This piece joins a 20 mm tube to a 30 mm compression port. Measure in mm from its tube-end face.

- Tube: stops at 14.5.
- Sealing ferrule: 15° a side; its 21.35 diameter nose starts at 3.1 and advances up to 0.7.
- Tube nut, 1 1/8-20 UN: covers up to 9.0 finger-tight, then advances 1.6, plus 0.95 over remakes. Its thread's inner end starts 1.0 outside the face.
- Port: takes a 30 diameter end, tip at 65. One ferrule seals on it at 54. Another grips: its nose bends inward from 37.9 and ends at 42.4, closed to 28 diameter.
- Port nut: bore 30.3, chamfered to 31.5; slides back to 22.5, no further.

It carries 200 bar, and 600 at room temperature without yielding. An open spanner holds it against 130 N m. Clear bore at least 15; keep it light. Chlorinated wash water, steam at 121 °C. We need 2,000 a year.

Hard-drawn 316 hexagon bar resists the wash water, yields at 515 MPa and brings its own spanner flats. I turn it in two chuckings, one from each end.

The gripping ferrule gets a groove 28 mm in diameter, with a square wall at 42.4 and a ramp behind. Thrust at 600 bar is 42.4 kN on 91 mm², or 466 MPa. With a 24 mm bore the wall under the groove is 2 mm and sees 392 MPa; a 25 mm bore would reach 512. Near the stub's root the bore narrows to 16.5, which leaves a shoulder to stop the tube.

The hexagon is 35 across flats, so its end face catches the port nut outside the 31.5 chamfer. The 0.5 root radius fits under that chamfer.

At the mouth, a cone of 20° a side meets the ferrule at its nose first and leaves 1.58 mm ahead of it. A plain 1.5 mm pilot keeps the thread clear of the nut's inner end through the remakes.

CAD program (CadQuery, mm):

```python
"""Body."""

import math
import cadquery as cq


class LARGE:
    tube = 30  # for a 30 mm twin-ferrule port, whose tube stop lies 38 from the nut's back once pulled up
    front_len, recess, recess_angle = 13.5, 2, 45  # front ferrule
    back_len, flange, flange_len, shank, back_land, nose_angle = 7.5, 36.5, 2.8, 34.5, 1.1, 35  # back ferrule


class SMALL:
    tube = 20  # the socket takes 20 mm metric tube
    thread = 1.125 * 25.4  # 1 1/8-20 UN-2A and 2B
    wall = 3
    land = 0.6  # the nose has cone ahead of it for the whole pull-up
    front_len, recess, recess_angle = 8.5, 1.6, 30  # front ferrule; its slim recess wedges the hard back nose into the tube
    back_len, flange, flange_len, shank, back_land, nose_angle = 4.2, 24.5, 1.9, 22, 0.3, 25  # back ferrule


HEX_CHAMFER = 30
DRIVE_ANGLE = 15  # the shoulder pushes the back ferrule forward and inward
FLANGE_EDGE = 0.3  # leads a back ferrule into its nut's pocket, and clears the radius in that corner
FERRULE_PLAY = 0.15  # bore over the tube, as turned
SWAGE = 0.1  # each large ferrule's nose under the stub, once swaged
SOCKET_LEN, HEX_LEN, STUB_LEN = 14, 8.5, 42.5
BODY_FLATS, BODY_CORNERS = 35, 40
PASSAGE = 16.5
STUB_BORE, STUB_DEPTH, STEP_ANGLE = 24, 38.5, 30
STUB_EDGE, BORE_EDGE = 0.5, 0.3
NOSE_BACK = 11  # from the stub's tip to the front ferrule
GROOVE_D, GROOVE_FLOOR, GROOVE_LEN = 28, 1.3, 4.5  # for the back ferrule's nose; its square wall bears 42 kN, three times the thrust
ROOT_R = 0.5  # at the stub's root
SOCKET, SOCKET_DEPTH = 20.2, 14.5  # for 20 mm tube, which goes 26 deep from the nut's back
SEAT_D, SEAT_ANGLE = 23.6, 20  # the cone that closes the front ferrule
THREAD_LEN, NECK, THREAD_LEAD = 10.5, 26.6, 1
PILOT_LEN = 1.5  # plain, so that the nut has thread left for remakes


def rise(d0, d1, angle):
    """Height of a cone between two diameters; the angle is taken from the end face."""
    return (d1 - d0) / 2 * math.tan(math.radians(angle))


def run(d0, d1, angle):
    """Length of a cone between two diameters; the angle is taken from the axis."""
    return rise(d0, d1, 90 - angle)


def bore(end):
    """Of both ferrules, as turned."""
    return end.tube + FERRULE_PLAY


def drive(end, d, z=0):
    """A point of the cone on which a nut pushes its back ferrule."""
    return d, z + rise(end.tube, d, DRIVE_ANGLE)


def back_outside(end):
    nose, heel = bore(end) + 2 * end.back_land, drive(end, end.flange - 2 * FLANGE_EDGE)
    flange = [(end.shank, end.flange_len + rise(end.shank, end.flange, DRIVE_ANGLE)), (end.flange, end.flange_len),
              (end.flange, heel[1] + FLANGE_EDGE), heel]
    return [(nose, end.back_len), (end.shank, end.back_len - run(nose, end.shank, end.nose_angle)), *flange]


def swaged(outline, onto, start):
    """A large ferrule's outline with its nose closed onto a diameter. Behind start it stays as turned; each section keeps its area."""
    length, closing = outline[0][1], bore(LARGE) ** 2 - (onto - SWAGE) ** 2
    return [(math.sqrt(d ** 2 - closing * max(z - start, 0) / (length - start)), z) for d, z in outline]


def nested(end, back):
    """From a back ferrule's heel to the front ferrule, in whose recess its nose lies."""
    nose, length = back[0]
    return length + run(bore(end), nose, end.recess_angle) - end.recess


BEND_AT = LARGE.back_len - GROOVE_LEN
SWAGED_BACK = swaged(back_outside(LARGE), GROOVE_D, BEND_AT)
HEX_TOP = SOCKET_LEN + HEX_LEN
HEX_EDGE = rise(BODY_FLATS, BODY_CORNERS, HEX_CHAMFER)
BODY_LEN = HEX_TOP + STUB_LEN
SMALL_FRONT_Z = SMALL.wall + nested(SMALL, back_outside(SMALL))
BODY_Z = SMALL_FRONT_Z + SMALL.front_len - run(bore(SMALL) + 2 * SMALL.land, SEAT_D, SEAT_ANGLE)
LARGE_FRONT_Z = BODY_Z + BODY_LEN - NOSE_BACK - LARGE.front_len
LARGE_BACK_Z = LARGE_FRONT_Z - nested(LARGE, SWAGED_BACK)
GROOVE_AT = LARGE_BACK_Z + LARGE.back_len - BODY_Z
GROOVE = [(LARGE.tube, GROOVE_AT), (GROOVE_D, GROOVE_AT), (GROOVE_D, GROOVE_AT - GROOVE_FLOOR), (LARGE.tube, GROOVE_AT - GROOVE_LEN)]
SOCKET_OUTSIDE = [(NECK, 0), (NECK, PILOT_LEN), (SMALL.thread, PILOT_LEN + THREAD_LEAD), (SMALL.thread, THREAD_LEN),
                  (NECK, THREAD_LEN + rise(NECK, SMALL.thread, 45)), (NECK, SOCKET_LEN),
                  (BODY_FLATS, SOCKET_LEN), (BODY_CORNERS, SOCKET_LEN + HEX_EDGE)]
STUB_OUTSIDE = [(LARGE.tube - 2 * STUB_EDGE, BODY_LEN), (LARGE.tube, BODY_LEN - STUB_EDGE), *GROOVE,
                (LARGE.tube, HEX_TOP), (BODY_FLATS, HEX_TOP), (BODY_CORNERS, HEX_TOP - HEX_EDGE)]
SOCKET_INSIDE = [(SEAT_D, 0), (SOCKET, run(SOCKET, SEAT_D, SEAT_ANGLE)), (SOCKET, SOCKET_DEPTH), (PASSAGE, SOCKET_DEPTH)]
STUB_INSIDE = [(STUB_BORE + 2 * BORE_EDGE, BODY_LEN), (STUB_BORE, BODY_LEN - BORE_EDGE), (STUB_BORE, BODY_LEN - STUB_DEPTH),
               (PASSAGE, BODY_LEN - STUB_DEPTH - rise(PASSAGE, STUB_BORE, STEP_ANGLE))]


def half_section(outline):
    return cq.Workplane("XZ").polyline([(d / 2, z) for d, z in outline]).close()


body = cq.Workplane("XY").polygon(6, BODY_FLATS / math.cos(math.pi / 6)).extrude(BODY_LEN)

# Pilot, thread, neck, chamfered hexagon and grooved stub
outside = half_section([(0, 0), *SOCKET_OUTSIDE, *STUB_OUTSIDE[::-1], (0, BODY_LEN)]).revolve(360, (0, 0, 0), (0, 1, 0))
body = body.intersect(outside)
body = (
    body.edges("%CIRCLE")
    .filter(lambda e: abs(e.Center().z - HEX_TOP) < 0.01 and abs(e.radius() - LARGE.tube / 2) < 0.01)
    .fillet(ROOT_R)
)

# Sealing cone, socket, tube stop, passage and the stub's bore
inside = half_section([(0, 0), *SOCKET_INSIDE, *STUB_INSIDE[::-1], (0, BODY_LEN)]).revolve(360, (0, 0, 0), (0, 1, 0))
result = body.cut(inside)
```
